When the carriage of a ball guide is taken off its rail, nothing holds the loaded row of 3 mm balls in its groove. This part must. Take the middle of the row as datum, with distances across measured from the balls' centres.
- On the rail, the only free room is a slot in the raceway's root: 1.4 mm wide, its floor 2.25 mm from the balls' centres on the rail side.
- End caps close the carriage, their outer faces 23.7 mm either side of the middle. Each has a groove 1 mm wide and 0.7 mm deep across that face. It leads to a pocket, also 1 mm wide, with its middle 6.75 mm from the balls' centres on the side away from the rail, 2.2 mm deep from the face. Where groove and pocket meet, the corner nearer the balls is bevelled, 0.8 mm across and 1 mm deep.
- A flat scraper then covers the cap.
- Load: the balls' weight and handling knocks. Greased, sometimes damp.
- 4,000 a year.

The room is a narrow slot, and the part must snap into two caps, so a bent spring wire does it without any fastener. Stainless 301 stays springy and doesn't rust into the raceway.

I take 0.5 mm wire with its centre 1.85 mm from the balls' centres. With the hooks midway in their pockets, that leaves 0.10 mm to the balls and 0.15 mm to the slot's floor. But the 1 mm pockets let the wire shift 0.25 mm either way, so in use it can touch either. Only its own 0.1 g presses it there, and it can't jam, as balls and floor are 0.75 mm apart. Off the rail, a ball can drop up to 0.35 mm before the wire catches it.

At each end the wire turns across the cap's face and then back into the pocket, with bends of 1 mm radius on the centreline. The straight tail is 0.5 mm long and stops 0.35 mm short of the pocket's floor. The cross legs lie 46.7 mm apart, centre to centre, which puts them 0.1 mm below the caps' faces. The scrapers can then lie flat and shut the hooks in.

The part in FreeCAD (millimetres):

```python
"""Ball retainer.

The origin is at the middle of the wire's long leg, 1.85 mm from the balls' centres on the rail side; y points away from the rail.
WIRE_Y and HOOK_Y count from the rail's middle, which is 10.25 mm from the balls' centres.
"""

import math

import FreeCAD as App
import Part
from FreeCAD import Vector

CARRIAGE_L = 50
BLOCK_L = 34.6
PLATE_T, RUBBER_T = 0.5, 0.8
CAP_T = (CARRIAGE_L - BLOCK_L) / 2 - PLATE_T - RUBBER_T
WIRE_D, WIRE_Y, WIRE_BEND_R = 0.5, 8.4, 1
HOOK_Y = 17
HOOK_TAIL = 0.5
WIRE_GROOVE_DEPTH = 0.7
HOOK_X = BLOCK_L / 2 + CAP_T - WIRE_GROOVE_DEPTH / 2

tail, leg = HOOK_X - WIRE_BEND_R - HOOK_TAIL, HOOK_Y - WIRE_Y
points = [
    Vector(tail, leg, 0),
    Vector(HOOK_X, leg, 0),
    Vector(HOOK_X, 0, 0),
    Vector(-HOOK_X, 0, 0),
    Vector(-HOOK_X, leg, 0),
    Vector(-tail, leg, 0),
]

# Straight legs joined by right-angled bends
edges = []
start = points[0]
for before, corner, after in zip(points, points[1:], points[2:]):
    back = (before - corner).normalize() * WIRE_BEND_R
    ahead = (after - corner).normalize() * WIRE_BEND_R
    middle = corner + (back + ahead) * (1 - math.sqrt(0.5))
    edges.append(Part.LineSegment(start, corner + back).toShape())
    edges.append(Part.Arc(corner + back, middle, corner + ahead).toShape())
    start = corner + ahead
edges.append(Part.LineSegment(start, points[-1]).toShape())
path = Part.Wire(edges)

profile = Part.Wire([Part.makeCircle(WIRE_D / 2, points[0], Vector(1, 0, 0))])
wire = path.makePipeShell([profile], True, False)

result = wire
Part.show(result)
```
